The rounded front of a robot's cabinet is open at the top and needs a light lid to hide the inside and keep litter out. Take the centre of the nose's arc as zero, x rearward: the nose panel's inner face has a radius of 283 mm over 42° each side, then runs straight to rounded corners and to sides at y = ±206. A solid block above offers a flat underside from x = −268 to −235 and y = −50 to 50, with M5 threads at x = −258, y = ±22, and the cabinet's posts begin at x = −178. The arm's cable comes down through a hole in the plate above, centred at x = −228, y = 0, and leads off to the rear; the lid must leave it a way. The lid bears only its own weight, indoors. Fifty are made each year.

With no load but its own weight, a flat 3 mm ABS sheet will do, and a router cuts outline and holes in one go. A laser would melt the edges and give off poisonous fumes. Black sheet needs no paint.

The outline follows the panel at 1 mm distance: radius 282, sides at ±205. The panel, which is slid on from the front after the lid, therefore passes it without scraping its paint. Its rear edge is at x = −180, 2 mm ahead of the posts.

Two 5.5 mm holes take M5 screws from below and pull the lid against the block. The block lies above and cannot hold the lid up, so the overhang counts from the screws: 183 mm to each side. At 31 N/m² of own weight a 3 mm ABS strip of that length sags about 0.9 mm, which does not show. A 44 mm wide slot with rounded inner corners runs in 68 mm from the rear edge and leaves the arm's cable free.

The model, in FreeCAD:

```python
"""Nose lid. x = 0 lies 32 mm behind the centre of the nose's arc, and z = 855 is the block's underside."""

import math
import FreeCAD as App
import Part
from FreeCAD import Vector

WAIST_X = -260
HALF = 210
SKIN_T = 3
NOSE_CENTRE, NOSE_R, NOSE_ANGLE = -32, 285, 42
FRAME_TOP = 920
SUPPORT_LOW = 855
SUPPORT_Y = 22
CLEAR = {2.5: 2.9, 3: 3.4, 4: 4.5, 5: 5.5, 6: 6.6, 8: 9, 10: 11}


def corners(points):
    """A closed outline of (u, v) or (u, v, radius) points, as a list of single points and three-point arcs."""
    out = []
    for a, p, b in zip(points[-1:] + points[:-1], points, points[1:] + points[:1]):
        here = Vector(p[0], p[1], 0)
        if len(p) < 3 or not p[2]:
            out.append([here])
            continue
        u = (Vector(a[0], a[1], 0) - here).normalize()
        v = (Vector(b[0], b[1], 0) - here).normalize()
        half = math.acos(u.dot(v)) / 2
        out.append([here + u * (p[2] / math.tan(half)), here + (u + v).normalize() * (p[2] / math.sin(half) - p[2]), here + v * (p[2] / math.tan(half))])
    return out


def outline(points):
    turns = corners(list(points))
    edges = []
    for here, after in zip(turns, turns[1:] + turns[:1]):
        if len(here) == 3:
            edges.append(Part.Arc(*here).toShape())
        if (after[0] - here[-1]).Length > 1e-6:
            edges.append(Part.LineSegment(here[-1], after[0]).toShape())
    return Part.Face(Part.Wire(edges))


def slab(points, start, end):
    """An outline extruded along z; its points are (x, y)."""
    face = outline(points).translated(Vector(0, 0, start))
    return face.extrude(Vector(0, 0, end - start))


def oblong(u0, u1, v0, v1, r=0):
    return [(u0, v0, r), (u1, v0, r), (u1, v1, r), (u0, v1, r)]


def both_sides(half):
    """An outline from its half on the side of +v."""
    return half + [(p[0], -p[1], *p[2:]) for p in half[::-1] if p[1]]


def block(x0, x1, y0, y1, z0, z1, r=0):
    return slab(oblong(x0, x1, y0, y1, r), z0, z1)


def pierce(shape, d, points, start=-1, length=1100):
    """Plain holes along z, at (x, y) points."""
    return shape.cut([Part.makeCylinder(d / 2, length, Vector(x, y, start)) for x, y in points])


def nose_path(r, half, end, centre=NOSE_CENTRE, sweep=NOSE_ANGLE):
    """Plan of the nose, from its end on the right side round to the left."""
    apex = centre - r / math.cos(math.radians(sweep))
    return both_sides([(end, half), (apex + half * math.tan(math.radians(sweep)), half, 30), (apex, 0, r)])


NOSE_LID_SCREW_X = -290

part = slab(nose_path(NOSE_R - 3, HALF - 5, -212), SUPPORT_LOW - SKIN_T, SUPPORT_LOW)
part = part.cut(block(WAIST_X - 20, 0, -22, 22, 0, FRAME_TOP, 20))
part = pierce(part, CLEAR[5], [(NOSE_LID_SCREW_X, s * SUPPORT_Y) for s in (-1, 1)])

result = part.removeSplitter()
Part.show(result)
```
